The tilting head of a stir-fry machine gets its wires through a hollow pivot in an upright post. They leave the post through a slot below the pivot, turn, and go in along the pivot's axis. This part covers that turn, and must come off from outside when wires are changed.

- Datum: the pivot's axis and the post's outer face.
- A round pilot, 49.95 across and 2 high, surrounds the pivot.
- The wire slot's grommet has a flange of 20.8 (across) x 10.8, centred 31 below the axis.
- M4 threads in the post lie on a 33 mm radius, at 35°, 105° and 175° anticlockwise from the slot, seen from outside.
- Five wires up to 2.4 mm thick bend at 10 mm radius and twist by 90° as the head tilts.
- Room round the axis: 42 mm radius, up to the post's top edge, whose 3 mm bend leaves 39 mm flat. Reach outward: 60 mm at most.
- No load but knocks; degreaser daily; 600 a year.

Wires that twist need a smooth chamber with room, so the cap is a deep round cup: 80 mm across, 30 high, with a 50 mm bore 27 deep. The bore fits over the pilot and centres the cap. Its depth leaves space for the 10 mm bends. At the top the cap's edge stands 1 mm past the flat, over the post's bend; the gap there is under 0.2 mm. The chamfer at the bore's mouth takes another 0.5 mm, so 13.5 mm of the wall's 15 mm still seat.

From the bore a pocket, 22 wide, is milled out to a radius of 37 mm. It clears the grommet's flange, which reaches 36.4, and leaves about 2.5 mm of wall at its corners. The pocket is 24 deep, so the wires turn under closed metal.

Aluminium 6061-T6 is light, doesn't rust and cuts fast, but the degreaser must be a mild one, since strong alkali attacks it. The cup is turned, then pocket and holes are milled. Three 4.5 mm holes run the full height for long M4 screws with their heads outside, where a key reaches them. The outer rim has a 1 mm chamfer, since people brush past it.

The model, in build123d:

```python
"""Cable cap. Comes off from outside, so that the head's wires can be changed.

Z runs outward along the pivot's axis from the post's outer face, and Y points down, to the wire slot.
"""

import math
from build123d import *

M4_CLEAR = 4.5
LEAD_IN = 0.5
PILOT_D = 50
INDEX_SCREW_R = 33
INDEX_SCREW_ANGLES = (-95, -165, -235)
CAP_L, CAP_FLOOR, LOOM_POCKET, LOOM_REACH, LOOM_CORNER = 30, 3, 22, 37, 5.5
INDEX_D = 80
LOW = (Align.CENTER, Align.CENTER, Align.MIN)
CUT = Mode.SUBTRACT


def sin(degrees):
    return math.sin(math.radians(degrees))


def cos(degrees):
    return math.cos(math.radians(degrees))


INDEX_SCREWS = [Pos(INDEX_SCREW_R * cos(a), INDEX_SCREW_R * sin(a)) for a in INDEX_SCREW_ANGLES]


def disc(d, low, high, mode=Mode.ADD):
    with Locations((0, 0, low)):
        Cylinder(d / 2, high - low, align=LOW, mode=mode)


def rims(piece, *circles):
    """The round edges of a turned piece, each given by diameter and height."""
    return [edge for edge in piece.edges().filter_by(GeomType.CIRCLE)
            if any(abs(2 * edge.radius - d) < 0.001 and (edge.arc_center - Vector(0, 0, z)).length < 0.001 for d, z in circles)]


with BuildPart() as cap:
    disc(INDEX_D, 0, CAP_L)
    disc(PILOT_D, 0, CAP_L - CAP_FLOOR, CUT)
    chamfer(rims(cap, (INDEX_D, CAP_L)), 1)
    chamfer(rims(cap, (PILOT_D, 0)), LEAD_IN)
    with BuildSketch():  # the wires turn here from the upright into the trunnion
        RectangleRounded(LOOM_POCKET, LOOM_REACH, LOOM_CORNER, align=(Align.CENTER, Align.MIN))
    extrude(amount=CAP_L - 2 * CAP_FLOOR, mode=CUT)
    with Locations(*INDEX_SCREWS):
        disc(M4_CLEAR, 0, CAP_L, CUT)

result = cap.part
```
